The core is the frame inside a fingertip force sensor and its electrical ground. 20 a year. Datum: sensor root y = 0, nose toward -y, touch side +z.

- Finger's peg: 5.95 x 2.95 mm, axis z -4.3, to y -11.5; M2 lock screw from below at y -9.
- Rubber pad: grips a rim of 15.6 x 23.6 mm, y -1.9 to -25.5, between z 0 and -1. Its lips reach 0.9 mm in under the rim.
- Back cover: clamps these lips from below. Inside it, the core has room from y -2.8 toward the nose, and keeps 0.25 off that rear wall.
- Moving dome: rim at z 0.75, must stop after 0.25, all round.
- Upper board: underside z 3.2 on 0.1 film, holes 1.3 at y -5.1 and -21.5. Parts 1.5 tall hang under it within 6 x 13 mm round y -13.4.
- Six upright tiles: four with backs at x ±5.7, two at the nose with backs at (±3.2, -22.1), turned 33°. Solder reaches 1 mm below the board.
- Dielectric, a rubber band round the tiles: bears on the core's heel at y -3.2, from z 1.1 up.
- Lower board: top at z -6.8, M1.6 screws at (±3.4, -21.7). A 3.4 x 2.54 mm connector joins the boards at y -18.4.

Load: 30 N down, 10 N sideways, anywhere.

Every neighbour is placed from this piece, so I mill it from one block of 6061. Nickel plating makes its surface a lasting ground contact.

A 1 mm flange gives the pad its rim. On it a land rises to z 0.5, exactly 0.25 under the dome's rim, and is the hard stop. Above it, facets back the tiles with 0.1 mm for glue. They end at z 1.7, 0.5 mm below the solder. From there a narrower crown carries the board.

Two studs of 1.2 mm locate the board, and a pocket 1.6 mm deep clears its parts. A window of 4.6 x 3.6 mm lets the connector through and vents the room above.

Below, a boss 8 mm wide holds the peg in a slot of 6 x 3 mm. The slot runs right through and has a 0.3 mm lead-in at the rear. The peg has only 0.05 mm of play, less than milling usually scatters, so the plated slot is gauged to 0/+0.04 mm. Boss and two posts end at z -6.8 as seats for the lower board, with M1.6 threads 4 mm deep in the posts.

The model, in build123d:

```python
"""Core."""

import math
from build123d import *

PAD_W = 18
PAD_L = 26
PAD_NOSE_R = 8
PAD_HEEL_R = 5
RIM = 0.7
SKIN, ELECTRODE = 0.7, 0.5  # two rubber caps, bonded on the pressure plate
PLATE_WALL = 0.8
STOP_Z = 0.5
STOP_INSET = 1.4
SIDE_GAP = 0.5
LIP_INSET = 2.1
BOARD_Z, BOARD_T, BOND = 3.2, 0.8, 0.1  # the face board's underside; the tiles' glue line
FILM_T = 0.1  # its gauge is picked to suit the upper board and the rubber sheet between that and the dome, so that a feeler finds the dome's travel within 0.03
JOINT_FILLET, JOINT_CLEAR = 1, 0.5  # the lands run on under the board, where the fillets lie in the open; the core stays clear of them
SIDE_TILES_Y, NOSE_ANGLE, NOSE_OUT, NOSE_FACET = (-9.3, -15.8), 33, 4.9, 5  # the nose's facets: from the middle of its radius, and their width
FACET_CORNER = (1.7, 2.5)
FLANGE_T, CROWN_INSET = 1, 1.9  # core
STUDS = [(0, -5.1), (0, -21.5)]
STUD_D = 1.2
STUD_H = 1.5
CHIP_POCKET, CHIP_POCKET_Y, CHIP_POCKET_DEPTH = (6.6, 13.8), -13.4, 1.6  # room for the converter
WINDOW = (4.6, 3.6)
LINK_Y = -18.4
SEAT_Z, PEG_BOSS_W, POST_D = -6.8, 8, 3.2  # seats of the controller board
PEG_W = 6
PEG_H = 3
PEG_L = 11.5
PEG_Z = -4.3
LOCK_Y = -9
LOCK_HOLE = 2.4
COVER_SCREWS = [(-3.4, -21.7), (3.4, -21.7)]
COVER_SCREW = 1.6
COVER_THREAD_L, COVER_TAP_DRILL, TAP_RUN_OUT = 4, 1.25, 0.6
CORNER_R, BREAK = 1.3, 0.3  # milled inside corners; lead-in chamfers
CONTROLLER_GAP = 0.25
RUBBER = SKIN + ELECTRODE
LAYERS = RUBBER + PLATE_WALL + SIDE_GAP
ROOM_Y = -RIM - LIP_INSET
PEG_BOSS_Y = ROOM_Y - CONTROLLER_GAP
CROWN_Z, CROWN_TOP = BOARD_Z - JOINT_FILLET - JOINT_CLEAR, BOARD_Z - FILM_T
ON_FLOOR = (Align.CENTER, Align.CENTER, Align.MIN)


def facing_front(y, z=0):
    """A plane across the y axis that looks toward -y; its own y is up."""
    return Plane((0, y, z), x_dir=(1, 0, 0), z_dir=(0, -1, 0))


def round_nosed(width, heel_y, nose_y, heel_r, nose_r):
    """A plan along -y with one radius at the heel and another at the nose."""
    with BuildSketch() as plan:
        with Locations((0, heel_y)):
            Rectangle(width, heel_y - nose_y, align=(Align.CENTER, Align.MAX))
        fillet(plan.vertices().group_by(Axis.Y)[-1], heel_r)
        fillet(plan.vertices().group_by(Axis.Y)[0], nose_r)
    return plan.sketch


def pad_plan(inset=0.0):
    return round_nosed(PAD_W - 2 * inset, -RIM - inset, -RIM - PAD_L + inset, PAD_HEEL_R - inset, PAD_NOSE_R - inset)


def nose_facet(hand=1):
    """The middle of a facet of the nose, the way along it toward the side, and the way out of it."""
    turn = math.radians(NOSE_ANGLE)
    along, out = Vector(hand * math.cos(turn), math.sin(turn)), Vector(hand * math.sin(turn), -math.cos(turn))
    return Vector(hand * (PAD_W / 2 - PAD_NOSE_R), -RIM - PAD_L + PAD_NOSE_R) + out * NOSE_OUT, along, out


def facet_plan(inset=0.0, heel_out=0.0):
    """The facets on which the cells lie: two sides, and two at the nose. The heel has none, and may run out further."""
    side, heel = PAD_W / 2 - LAYERS, -RIM - LAYERS + heel_out
    middle, along, _ = nose_facet()
    half = [*(tuple(middle + along * end * NOSE_FACET / 2)[:2] for end in (-1, 1)),
            (side, SIDE_TILES_Y[1] - NOSE_FACET / 2), (side, heel - FACET_CORNER[1]), (side - FACET_CORNER[0], heel)]
    with BuildSketch() as plan:
        Polygon(*half, *((-x, y) for x, y in half[::-1]), align=None)
        if inset:
            offset(amount=-inset, kind=Kind.INTERSECTION)
    return plan.sketch


def chip_pocket_plan():
    with BuildSketch() as plan:
        with Locations((0, CHIP_POCKET_Y)):
            RectangleRounded(*CHIP_POCKET, CORNER_R)
    return plan.sketch


def bed_plan():
    """The core's facets, on which the tiles are glued; at the heel they run out to the dielectric."""
    return facet_plan(BOARD_T + BOND, BOARD_T + BOND)


def crown_plan():
    """Set back from the tiles' solder; at the heel it runs out to the dielectric."""
    return facet_plan(CROWN_INSET, CROWN_INSET)


def peg_boss_plan():
    return round_nosed(PEG_BOSS_W, PEG_BOSS_Y, -PEG_L, BREAK, BREAK)


def window_plan():
    with BuildSketch() as plan:
        with Locations((0, LINK_Y)):
            RectangleRounded(*WINDOW, CORNER_R)
    return plan.sketch


flange, stop, facets, crown = pad_plan(RUBBER), pad_plan(STOP_INSET), bed_plan(), crown_plan()
pocket, window, boss = chip_pocket_plan(), window_plan(), peg_boss_plan()
with BuildPart() as core:
    extrude(flange, -FLANGE_T)
    extrude(stop, STOP_Z)
    extrude(facets, CROWN_Z)
    extrude(crown, CROWN_TOP)
    with Locations(Plane.XY.offset(CROWN_TOP)), Locations(*STUDS):
        Cylinder(STUD_D / 2, STUD_H, align=ON_FLOOR)
    chamfer(core.edges().group_by(Axis.Z)[-1], BREAK)
    with BuildSketch(Plane.XY.offset(CROWN_TOP)):
        add(pocket)
    extrude(amount=-CHIP_POCKET_DEPTH, mode=Mode.SUBTRACT)
    # The window passes the link between the boards, and vents the cells' room
    with BuildSketch(Plane.XY.offset(-FLANGE_T)):
        add(window)
    extrude(amount=FLANGE_T + CROWN_TOP, mode=Mode.SUBTRACT)
    # The peg's boss and two posts carry the controller board
    with BuildSketch(Plane.XY.offset(SEAT_Z)):
        add(boss)
        with Locations(*COVER_SCREWS):
            Circle(POST_D / 2)
    extrude(amount=-FLANGE_T - SEAT_Z)
    # The peg's socket runs right through its boss, with a lead-in
    with BuildSketch(facing_front(PEG_BOSS_Y, PEG_Z)):
        SlotOverall(PEG_W, PEG_H)
    extrude(amount=PEG_L + PEG_BOSS_Y, mode=Mode.SUBTRACT)
    chamfer(core.faces().filter_by_position(Axis.Y, PEG_BOSS_Y - BOND, PEG_BOSS_Y + BOND).sort_by(SortBy.AREA)[-1].inner_wires()[0].edges(), BREAK)
    with Locations(Plane.XY.offset(SEAT_Z)):
        with Locations(*COVER_SCREWS):
            Cylinder(COVER_SCREW / 2, COVER_THREAD_L, align=ON_FLOOR, mode=Mode.SUBTRACT)
            Cylinder(COVER_TAP_DRILL / 2, COVER_THREAD_L + TAP_RUN_OUT, align=ON_FLOOR, mode=Mode.SUBTRACT)
        with Locations((0, LOCK_Y)):
            Cylinder(LOCK_HOLE / 2, -SEAT_Z - FLANGE_T, align=ON_FLOOR, mode=Mode.SUBTRACT)

result = core.part
```
